Between a cable bushing and the fixed contact of a switch there is a corner to turn, and this part carries 600 A round it, with 32 kA peak in a fault. The datum is the centre of the contact's top face, 32 mm across and tapped M12, which stands 3 mm above a resin lid; the bushing's conductor ends 72 mm in front of it in an upright face 31.75 mm across, also tapped M12, with its centre 62 mm higher. The tank's earthed lid is 185 mm above the datum, with ribs 75 mm deep at least 92 mm to the side, and its front wall is 174 mm in front, neighbouring phases are 272 mm to either side, and the space is filled with dry SF6 at 0.6 bar; 600 a year.

The two joint faces are square to each other, so one bend joins them: an L of copper ETP, 40 × 6 mm, laser-cut and folded to a 7.5 mm inside radius. Its section gives 600 / 240 = 2.5 A/mm².

Each leg runs 18 mm past its hole's centre, so it covers the whole of the 32 mm contact and of the 31.75 mm conductor. The 13 mm holes leave about 670 mm² of contact at the lower joint, or 0.9 A/mm². They also let the M12 bolts shift by 0.5 mm each way when bushing and switch don't quite line up. The bar stays bare copper: dry SF6 keeps it from tarnishing, so plating would gain little. Its joint faces, and that of the bushing's aluminium conductor, are brushed bright just before they are bolted.

In a fault, neighbouring phases push sideways with 2×10⁻⁷ × 32,000² / 0.272 = 750 N/m. Both legs meet this force with their 40 mm width. The upright ends 80 mm above the contact, which leaves 105 mm of gas below the earthed lid and 78 mm to its ribs.

CAD program (CadQuery, mm):

```python
"""Switch feeder. From the bushing down onto the fixed contact. About that contact's top."""

import cadquery as cq

TANK_Y = 370
HIGH_Z = 927
CONDUCTOR_IN = 108
LUG_Y = CONDUCTOR_IN - TANK_Y  # the conductor's inner end
POLE_Y = -190
BAR_W = 40
BAR_T = 6
BAR_BEND = 7.5
CUP_Z = (770, 865)

y, z = LUG_Y - POLE_Y, HIGH_Z - CUP_Z[1]
outer = BAR_BEND + BAR_T
bar = (
    cq.Workplane("YZ")
    .moveTo(y, z + 18)
    .lineTo(y, outer)
    .tangentArcPoint((y + outer, 0), relative=False)
    .lineTo(18, 0)
    .lineTo(18, BAR_T)
    .lineTo(y + outer, BAR_T)
    .tangentArcPoint((y + BAR_T, outer), relative=False)
    .lineTo(y + BAR_T, z + 18)
    .close()
    .extrude(BAR_W / 2, both=True)
)
bar = bar.cut(cq.Workplane("XY").circle(13 / 2).extrude(BAR_T))
bar = bar.cut(cq.Workplane("XZ", origin=(0, y + BAR_T, z)).circle(13 / 2).extrude(BAR_T))

result = bar
```
